A drive module's frame has a sloping opening above its gears and wiring. Please design its cover. It must come off for access to the plugs, let air reach the motor and driver board, and hold the two side plates together.

The side plates measure 152 mm over their outsides, and the gap between them is 136 mm at its narrowest. Each has a notch in its edge, 62.2 mm long and 3 mm deep, with two M3 threads in its floor, 26 mm either side of the notch's middle and 3 mm in from the plate's outside. The cover should lie flush with the edges. Inside, a bearing plate comes to 7.1 mm below that flush face.

People will lift the module by this part: allow 60 N at its middle. No finger guard is asked for.

The cover rests in the notches on ears 3 mm thick, and between the side plates it is 6 mm thick. That leaves 1.1 mm above the bearing plate. The thick part is 135.8 mm wide, so it drops between the side plates with at least 0.1 mm a side.

Two long and two side triangles are cut out, which leaves two crossing ribs about 7.5 mm wide and a border, 5 mm wide along the long edges and 12.5 mm at the ends. Air passes, and the diagonals keep the frame from racking. At the middle at least 25 mm of width remains. Lifting with 60 N over 146 mm gives 2,190 N mm, and 2,190 / 150 = 15 MPa, so 6061 is ample.

It is milled from plate: rebates, windows and outline all from the underside in one set-up. The window corners have radii of 2, 4.5 and 12 mm, so ordinary end mills can cut them. Four 3.4 mm holes in the ears take M3 screws.

The part in CadQuery (millimetres):

```python
"""Lattice cover. z = 0 is its outer face."""

import cadquery as cq

CLEAR = {3: 3.4, 4: 4.5, 5: 5.5, 8: 9, 12: 13.5}
OUTER_X = 76
PLATE_THICK, PLATE_THIN = 8, 6
THICK_X = OUTER_X - PLATE_THICK
EDGE_X = OUTER_X - PLATE_THIN / 2  # the line of the edge screws
FRAME_SCREW = 3
COVER_LENGTH, COVER_THICK, COVER_EAR = 62, 6, 3
COVER_SCREW_V, COVER_PLAY = 26, 0.2
LONG_WINDOW = (58.5, 26, 7.5)  # half width, outer edge and apex of the upper and lower triangle
SIDE_WINDOW = (63.5, 20, 2.5)  # outer edge, half height and apex of the side triangles
LONG_TIP_RADIUS, LONG_APEX_RADIUS, SIDE_RADIUS = 2, 12, 4.5


def both_sides(x, ys):
    return [(side * x, y) for side in (-1, 1) for y in ys]


COVER_SCREWS = both_sides(EDGE_X, (-COVER_SCREW_V, COVER_SCREW_V))

half, edge, apex = LONG_WINDOW
long_window = (
    cq.Sketch()
    .polygon([(0, apex), (half, edge), (-half, edge), (0, apex)])
    .vertices(">Y")
    .fillet(LONG_TIP_RADIUS)
    .reset()
    .vertices("<Y")
    .fillet(LONG_APEX_RADIUS)
    .reset()
)

edge, half, apex = SIDE_WINDOW
side_window = (
    cq.Sketch()
    .polygon([(apex, 0), (edge, -half), (edge, half), (apex, 0)])
    .vertices()
    .fillet(SIDE_RADIUS)
    .reset()
)

windows = cq.Workplane("XY").placeSketch(long_window, side_window).extrude(-COVER_THICK)
body = cq.Workplane("XY").rect(2 * THICK_X - COVER_PLAY, COVER_LENGTH).extrude(-COVER_THICK)

cover = (
    cq.Workplane("XY")
    .rect(2 * OUTER_X, COVER_LENGTH)
    .extrude(-COVER_EAR)
    .union(body)
    .cut(windows)
    .cut(windows.rotate((0, 0, 0), (0, 0, 1), 180))
    .pushPoints(COVER_SCREWS)
    .hole(CLEAR[FRAME_SCREW], COVER_EAR)
)

result = cover
```
